Grip for a stair-climbing robot's tracks: one block on the back of every link, 12,960 a year.

- Link: polyamide, with a flat back 25 mm long in the running direction and 54 mm wide. Links follow each other every 30.6 mm.
- On that back stands a dovetail rib across the track: 40 mm long, 6 mm high, 8 mm wide at the foot and 11 at the top.
- The block must bite on stair edges and kerbs, yet leave floors unmarked by metal.
- Worst load: a single block hangs on a stair edge and takes the track's whole peak pull of 574 N.
- Up to 20 mm of height is free above the link.
- Mud must fall out between neighbours as the track bends round its wheels.
- Outdoors, summer and winter.

Natural rubber grips wet edges, resists tearing and stays soft in frost. At nearly 13,000 a year a mould pays. The block is pressed and vulcanised straight onto its primed link, which lies in the mould, so no gluing follows.

It stands 14 mm high and narrows from 23 × 54 mm at the foot to 11 × 44 at the top. The slopes let it leave the mould and shed mud. Between two feet 7.6 mm stay open on the straight, and more where the track bends.

The rubber flows round the dovetail, which holds the block by its shape even where the bond fails. There are 8 mm of rubber over the rib, and 3.4 mm beside its top edge.

On a stair edge 574 N shears the section just above the rib, 17.9 × 49.7 mm, with 0.65 MPa. That is low for this rubber.

The part in CadQuery (millimetres):

```python
"""Cleat."""

import cadquery as cq

CLEAT_H = 14
RIB_HALF = 20


def link_rib():
    """The rib's section: x in the running direction, z out of the link's back."""
    return (
        cq.Sketch()
        .polygon([(-4, 0), (4, 0), (5.5, 6), (-5.5, 6), (-4, 0)])
        .vertices(">Y")
        .fillet(0.8)
        .reset()
    )


cleat = (
    cq.Workplane("XY")
    .rect(23, 54)
    .workplane(offset=CLEAT_H)
    .rect(11, 44)
    .loft(ruled=True)
)
pocket = cq.Workplane("XZ").placeSketch(link_rib()).extrude(RIB_HALF, both=True)

result = cleat.cut(pocket)
```
